- A robot's cables pass through a hollow reducer that is full of grease. This part keeps the two apart.
- Datum: end face of the reducer's still output; z runs into the reducer.
- Reducer: bore 110 mm, from z = 0 to 144. Before z = 0 the opening is 140 mm wide.
- Beyond it, a housing turns about the same axis, ±170° at up to 200°/s. It holds a 105 × 130 × 12 mm shaft seal between z = 149 and 161.
- Free length past the seal: to z = 195.
- Cables twist as the joint turns. They need a clear way of 85 mm, with no sharp edge.
- No load but the seal's drag; grease outside, dry inside.
- Forty pieces a year.

This is a fixed tube with a running track for a seal, so it is turned from C45 bar in one piece.

A 25 mm long seat, 0.09 mm larger than the reducer's 110 mm bore, is pressed in. It holds the tube and closes the grease path with no screws or O-ring. A 4 mm collar, 134 mm across, stops against the reducer's end face and fits the 140 mm opening.

From z = 28 the outside is 105 mm. It clears the reducer's bore by 2.5 mm and passes under the seal to z = 168. At 200°/s the lip slides at 3.5 rad/s × 52.5 mm = 0.18 m/s. That is slow, but a seal's track still needs about 45 HRC, and plain C45 has only some 200 HB: the lip would wear a groove and let grease through to the cables. So the track is induction hardened to at least 45 HRC from z = 145 to 164, then plunge ground to 105 mm, without spiral marks.

The bore is 96 mm, which leaves a 4.5 mm wall and more than the 85 mm the cables need. Both mouths are rounded to a 2 mm radius where cables rub. A 2 mm chamfer would leave two corners of 135° at each mouth, which would wear the twisting cables. At the seal's end, 1 mm of flat face remains between the round and the outer chamfer.

CAD program (CadQuery, mm):

```python
"""Cable guard."""

import cadquery as cq

J1_GEAR_BORE = 110
J1_TUBE_SEAL = (105, 130, 12)  # radial shaft seal: shaft, bore, width
GUARD_TOP, GUARD_BORE, GUARD_R = 168, 96, J1_TUBE_SEAL[0] / 2  # steel tube in the bore of J1, which keeps the grease from the cables
GUARD_MOUTH_R = 2  # the cables twist against both mouths of the bore
# The seal's track, from z = 145 to 164, is induction hardened to at least 45 HRC, then plunge ground without spiral marks
GUARD = [
    (GUARD_BORE / 2, -4),
    (67, -4),
    (67, 0),
    (J1_GEAR_BORE / 2 + 0.045, 0),
    (J1_GEAR_BORE / 2 + 0.045, 25),
    (GUARD_R, 28),
    (GUARD_R, GUARD_TOP - 4),
    (GUARD_R - 1.5, GUARD_TOP),
    (GUARD_BORE / 2, GUARD_TOP),
]


def make_cable_guard():
    return (
        cq.Workplane("XZ")
        .polyline(GUARD)
        .close()
        .revolve(360, (0, 0, 0), (0, 1, 0))
        .edges("%CIRCLE")
        .edges(cq.selectors.RadiusNthSelector(0))  # the smallest circles are the bore's mouths
        .fillet(GUARD_MOUTH_R)
    )


result = make_cable_guard()
```
